Four corner connectors close the lower frame of a walking toy. Datum: the hub's centre, where the rods' axes meet.

At the rear, three 3.6 mm rods arrive in one plane, 45° apart. Their ends lie 6.1 mm from the datum, and each has a neck with 45° flanks 2.1 mm from its end. The front pair holds only two rods, one level toward the rear and one 45° above it.

The front pair has a second job. The toy's front feet circle between 4 and 24 mm below these hubs, and the body must rest on the corners while the feet are up: 1 N on each, sliding on a table. On the corners the toy leans 5 to 6° nose up. The power block's wall stands 3 mm beside the rods' plane. Children snap the rods in sideways. All four should be one piece, 200,000 a year.

One piece for all four corners needs three sockets at 45°. In the front pair the third is spare and points down and rearward, so its outer jaw can be the skid. Left square, that jaw would meet the table on a corner 9.9 mm below the hub. It is cut flat at 9.1 mm, which gives a sole about 1.5 mm long and lies well inside the feet's 4 to 24 mm, so the load passes from feet to skids and back. A cut parallel to the level rod would ignore the toy's lean: the sole would bear only on its rear edge, with its front 0.14 mm off the table. So the cut is turned 5.5° about the sole's middle, and takes less off the jaw at the front and more at the rear. When the toy leans 5 or 6°, the sole is half a degree out, and one edge lifts by only 0.01 mm.

The connector is 3.7 mm thick, 1.85 each side of the rods' plane, and clears the block. Each socket has jaws 5.6 mm wide over all, with a 0.28 mm lip over the rod and ribs that lock in its neck.

Acetal bends and recovers at the jaws and slides well on the table. It is injection moulded and parted at the lower face, so that the jaws are free to spring as they leave the core.

CAD program (CadQuery, mm):

```python
"""Black corner, with the hub's centre at the origin.

As the front pair stands, x points rearward and y up. z runs across the toy, so the lower face is one of the flat sides.
"""

from math import sqrt
import cadquery as cq


class Gauge:
    rod = 3.6  # rod diameter
    rib = 1.3  # thickness of the rod's four ribs
    thick = 3.7  # connector thickness
    wide = 5.6  # over the jaws
    bore = 3.8  # hub bore
    web = 0.85
    floor = 6.1  # socket floor, on which a rod's end bears
    pocket = 3.62  # width of the flange pocket
    root = 0.4  # radius at the jaws' roots
    lock = 8.2  # locking ribs, whose flanks wedge in the neck or the grooves
    ride = 0.22  # how far each jaw opens as a rod is clipped in crosswise
    tip = 11.2  # jaw tips
    barb = 0.28  # each jaw's lip over the rod
    pinch = 0.04  # how far each jaw stays sprung on a rod that lies end-on
    bite = 0.06  # the same, crosswise


SMALL = Gauge()
SOCKET_STEP = 45
JAW_DRAFT, JAW_ROUND = 0.5, 0.3  # outer faces and corners of the connectors
SKID_DEEP = 9.1  # sole of the front corners, under their hubs
SKID_LEAN = 5.5  # how far the toy leans nose up on its soles, in degrees


def flank_foot(g):
    """Where the two 45 degree flanks of a locking rib would meet, from the socket's middle."""
    return g.rib / sqrt(2) - g.bite


def cross_half(g):
    """Half the width of a rod that lies with its grooves toward the jaws."""
    return (g.rib / 2 + sqrt(g.rod**2 - g.rib**2) / 2) / sqrt(2)


def groove_start(g):
    """The notch behind a locking rib, in which the edge of a crosswise rod lies; the jaw's groove runs on from there."""
    notch = cross_half(g) + 0.03
    return g.lock + notch - flank_foot(g), notch


def spokes(length, count, start=0):
    """Middles of bars that run out from the hub's centre, one socket step apart."""
    return [
        cq.Location((0, 0, 0), (0, 0, 1), start + k * SOCKET_STEP) * cq.Location((length / 2, 0, 0))
        for k in range(count)
    ]


def socket_slot(g):
    """One socket seen from above: flange pocket, locking ribs, jaws and their lead-in."""
    pocket, crest, foot, jaw, lead = g.pocket / 2, cross_half(g) - g.ride, flank_foot(g), g.rod / 2 - g.barb, g.rod / 14
    start, notch = groove_start(g)
    side = [(g.floor, pocket), (g.lock - pocket + foot, pocket), (g.lock - crest + foot, crest), (g.lock + crest - foot, crest), (start, notch),
            (start + 2 * (notch - jaw), jaw), (g.tip - lead, jaw), (g.tip, jaw + lead), (g.tip + 1, jaw + lead)]
    outline = [(x, -y) for x, y in side] + side[::-1]
    slot = (
        cq.Sketch()
        .polygon(outline + outline[:1])
        .vertices("<X")
        .fillet(g.root)
        .reset()
        .vertices()
        .filter(lambda v: abs(abs(v.Center().y) - crest) < 1e-6)
        .fillet(0.4)
        .reset()
    )
    return cq.Workplane("XY", origin=(0, 0, -g.thick)).placeSketch(slot).extrude(2 * g.thick)


def lip_height(g):
    """Where a jaw's groove ends in its lips, above and below the middle."""
    return sqrt((g.rod / 2 - g.pinch) ** 2 - (g.rod / 2 - g.barb) ** 2)


def jaw_grooves(g):
    """The grooves that pinch a rod end-on, and the ramps that lead it in from either face."""
    start, jaw = groove_start(g)[0] + 0.02, g.rod / 2 - g.barb
    ramp = [(jaw - 0.05, lip_height(g) + 0.1), (jaw + 0.25, g.thick / 2 + 0.1), (jaw + 0.3, g.thick)]
    side = [(y, -z) for y, z in ramp[::-1]] + ramp
    outline = side + [(-y, z) for y, z in side[::-1]]
    profile = cq.Sketch().circle(g.rod / 2 - g.pinch).polygon(outline + outline[:1]).clean()
    return cq.Workplane("YZ", origin=(start, 0, 0)).placeSketch(profile).extrude(g.tip + 0.5 - start)


def web_pockets(g, sockets):
    pockets = (
        cq.Sketch()
        .push(spokes(g.floor - g.web, sockets))
        .rect(g.floor - g.web, g.wide - 2 * g.web)
        .reset()
        .circle(g.wide / 2, mode="s")
        .push(spokes(g.floor + 1, sockets - 1, SOCKET_STEP / 2))
        .rect(g.floor + 1, g.web, mode="s")
        .reset()
        .clean()
        .vertices()
        .fillet(g.web / 2)
        .reset()
    )
    return cq.Workplane("XY", origin=(0, 0, -g.thick)).placeSketch(pockets).extrude(2 * g.thick)


def connector_skin(g, sockets):
    """Hub and arms, drafted from the lower face."""
    plan = (
        cq.Sketch()
        .circle(g.wide / 2)
        .push(spokes(g.tip, sockets))
        .rect(g.tip, g.wide)
        .reset()
        .clean()
        .vertices()
        .filter(lambda v: v.Center().Length > g.floor)
        .fillet(JAW_ROUND)
        .reset()
    )
    return cq.Workplane("XY", origin=(0, 0, -g.thick / 2)).placeSketch(plan).extrude(g.thick, taper=JAW_DRAFT)


def connector(g, sockets):
    fan = connector_skin(g, sockets).cut(web_pockets(g, sockets))
    slot, grooves = socket_slot(g), jaw_grooves(g)
    for k in range(sockets):
        fan = fan.cut(slot.rotate((0, 0, 0), (0, 0, 1), k * SOCKET_STEP))
        fan = fan.cut(grooves.rotate((0, 0, 0), (0, 0, 1), k * SOCKET_STEP))
    fan = fan.cut(cq.Workplane("XY", origin=(0, 0, -g.thick)).circle(g.bore / 2).extrude(2 * g.thick))
    return (
        fan.edges("%CIRCLE")
        .filter(lambda e: abs(e.radius() - g.bore / 2) < 1e-6)
        .chamfer(0.15)
    )


fan = connector(SMALL, 3)

# The cut turns about the sole's middle, which lies over the jaw's square corner
sole = (
    cq.Workplane("XY")
    .box(2 * SMALL.tip, SMALL.wide, 2 * SMALL.thick)
    .translate((0, -SMALL.wide / 2, 0))
    .rotate((0, 0, 0), (0, 0, 1), SKID_LEAN)
    .rotate((0, 0, 0), (1, 0, 0), -JAW_DRAFT)
    .translate(((SMALL.tip - SMALL.wide / 2) / sqrt(2), -SKID_DEEP, 0))
)

result = fan.rotate((0, 0, 0), (0, 0, 1), -SOCKET_STEP).cut(sole)
```
